On top of a centrifuge's bearing housing, this part keeps spilled liquid out and holds the upper bearing down against a 60 N preload spring. In mm above the bench, the housing's top face is at 118, 52 mm across with a 28 mm bore and three M3 threads on a 43 mm circle; the bearing's outer ring, 28 mm outside, ends at 116. A 15 mm spindle turns inside it in a lip seal of 15 x 24 x 5 mm, a 46 mm coupling turns above with its underside at 124.5, and a rubber gasket with a 50.4 mm hole lies round it between 118 and 120, so 150 a year must be true to the spindle's axis.

The seal has to run true to the spindle, so the cap centres itself in the housing by a 27.95 mm nose. The nose is 2 mm long and ends on the bearing's outer ring at 116, which takes the 60 N of preload.

It is turned from aluminium bar. The seal's 24 mm seat is 5 mm deep from the top, and the 21 mm bore below leaves a ledge for the seal to stand on.

The flange is 52 mm across, like the housing. The gasket's hole is 1.6 mm smaller, so the rubber grips the flange just above the joint and keeps liquid out of it.

The top lies at 124, 0.5 mm under the turning coupling. The three screws sit beneath the coupling's rim, so their heads must be countersunk; the holes are made in a jig. They lead from the wet top into the joint, past the gasket, so the screws are set with thread sealant, under their heads too. The cap is anodised, with its fits masked.

The model, in FreeCAD:

```python
"""Seal cap."""

import math
import FreeCAD as App
import Part
from FreeCAD import Vector

WELL_FLOOR = 118
HOUSING = 52
HOUSING_BOLTS = 43
SPINDLE_BEARINGS = (91.5, 108)
CAP_TOP = 124
CLEAR = {3: 3.4, 4: 4.5, 5: 5.5, 6: 6.6, 8: 9}


def polar(radius, angle):
    return radius * math.cos(math.radians(angle)), radius * math.sin(math.radians(angle))


def pattern(diameter, count, start=0):
    return [polar(diameter / 2, start + 360 * k / count) for k in range(count)]


def countersunk(size, at, mouth, end):
    """Through holes for ISO 10642 heads."""
    head = 1.12 * size
    down = Vector(0, 0, -1)
    tools = []
    for x, y in at:
        origin = Vector(x, y, mouth)
        tools.append(Part.makeCylinder(CLEAR[size] / 2, mouth - end, origin, down))
        tools.append(Part.makeCone(head, size / 2, head - size / 2, origin, down))
    return tools


def turned(points):
    """Revolves (diameter, z) corners about an upright axis; a third number chamfers the corner."""
    corners = []
    for k, point in enumerate(points):
        before, here, after = (Vector(p[0] / 2, 0, p[1]) for p in (points[k - 1], point, points[(k + 1) % len(points)]))
        if len(point) > 2:
            corners += [here + (other - here).normalize() * point[2] for other in (before, after)]
        else:
            corners.append(here)
    profile = Part.Face(Part.makePolygon(corners + corners[:1]))
    return profile.revolve(Vector(0, 0, 0), Vector(0, 0, 1), 360)


low = SPINDLE_BEARINGS[1] + 8
part = turned([(21, low), (27.95, low, 0.4), (27.95, WELL_FLOOR), (HOUSING, WELL_FLOOR, 0.3), (HOUSING, CAP_TOP, 0.3), (24, CAP_TOP, 0.3), (24, CAP_TOP - 5), (21, CAP_TOP - 5)])
for tool in countersunk(3, pattern(HOUSING_BOLTS, 3, 60), CAP_TOP, WELL_FLOOR):
    part = part.cut(tool)

result = part.removeSplitter()
Part.show(result)
```
